Bolt heads must not pull through the 2.5 mm plate that clamps two rows of battery cells, so a reinforcement lies on the plate's front along each of its three bolt rows and passes the pull to the stiffening channels beside it. Measured from the row's line and the plate's middle, M6 bolts with 12 mm washers stand at 0 and ±193.5 mm, the middle one up to 1 mm low; the channels' legs are 9 mm above and below the line, at the top and bottom rows on one side only, and the plate is 403 mm wide up to 9.5 mm above the top row. The middle bolt pulls with up to 5 kN and each outer one with 1.5 kN; the kit needs 9,000 a year, all alike.

The strap is a flat bar of S235, 403 × 18 × 5 mm, cut by laser, welded on and powder coated with the plate. Its 18 mm fill the space between two channels, so it butts against their legs, and weld seams between strap and legs, kept clear of the washers, hand them the bolt's pull directly. Twice the plate's thickness gives it four times the plate's bending strength for the same width.

The outer holes are 7 mm for M6 bolts. This play lets the strap be pushed up against a channel without its holes fouling the bolts. The middle hole is a slot, 7 × 8.5 mm, lengthened downward for the bolt that may sit low.

In the middle row both long edges are covered by channels, so no seam can be laid there between strap and plate. Six 8 mm holes at ±48, ±96 and ±144 mm take plug welds instead. The same piece serves all three rows.

The part in FreeCAD (millimetres):

```python
"""Plate strap. Plug-welded to the pressure plate, it hands the pull of three bolts to the stiffeners; wide holes let it butt against them."""

import FreeCAD as App
import Part
from FreeCAD import Vector

SIDES = (-1, 1)
PLATE_T = 5
CORNER_R = 3
PLATE_X = 201.5
BOLT_X, BOLT_Z = 193.5, (26, 103, 180)
BOLT_SAG = 1.5  # slots for the middle bolts, as the cells bow the floor by 1 until the plate is on
STIFFENER_W = 59
STRAP_W, STRAP_HOLE, PLUG_D, PLUG_X = BOLT_Z[1] - BOLT_Z[0] - STIFFENER_W, 7, 8, (48, 96, 144)


def bolt_holes(d):
    """One row of the pressure plate's bolts."""
    r = d / 2
    holes = [Part.makeCylinder(r, PLATE_T, Vector(s * BOLT_X, 0, 0)) for s in SIDES]
    slot = Part.Wire([
        Part.Arc(Vector(r, 0, 0), Vector(0, r, 0), Vector(-r, 0, 0)).toShape(),
        Part.LineSegment(Vector(-r, 0, 0), Vector(-r, -BOLT_SAG, 0)).toShape(),
        Part.Arc(Vector(-r, -BOLT_SAG, 0), Vector(0, -BOLT_SAG - r, 0), Vector(r, -BOLT_SAG, 0)).toShape(),
        Part.LineSegment(Vector(r, -BOLT_SAG, 0), Vector(r, 0, 0)).toShape(),
    ])
    holes.append(Part.Face(slot).extrude(Vector(0, 0, PLATE_T)))
    return holes


strap = Part.makeBox(2 * PLATE_X, STRAP_W, PLATE_T, Vector(-PLATE_X, -STRAP_W / 2, 0))
strap = strap.makeFillet(CORNER_R, [e for e in strap.Edges if e.BoundBox.ZLength > PLATE_T / 2])
plugs = [Part.makeCylinder(PLUG_D / 2, PLATE_T, Vector(s * x, 0, 0)) for s in SIDES for x in PLUG_X]
strap = strap.cut(bolt_holes(STRAP_HOLE) + plugs)

result = strap
Part.show(result)
```
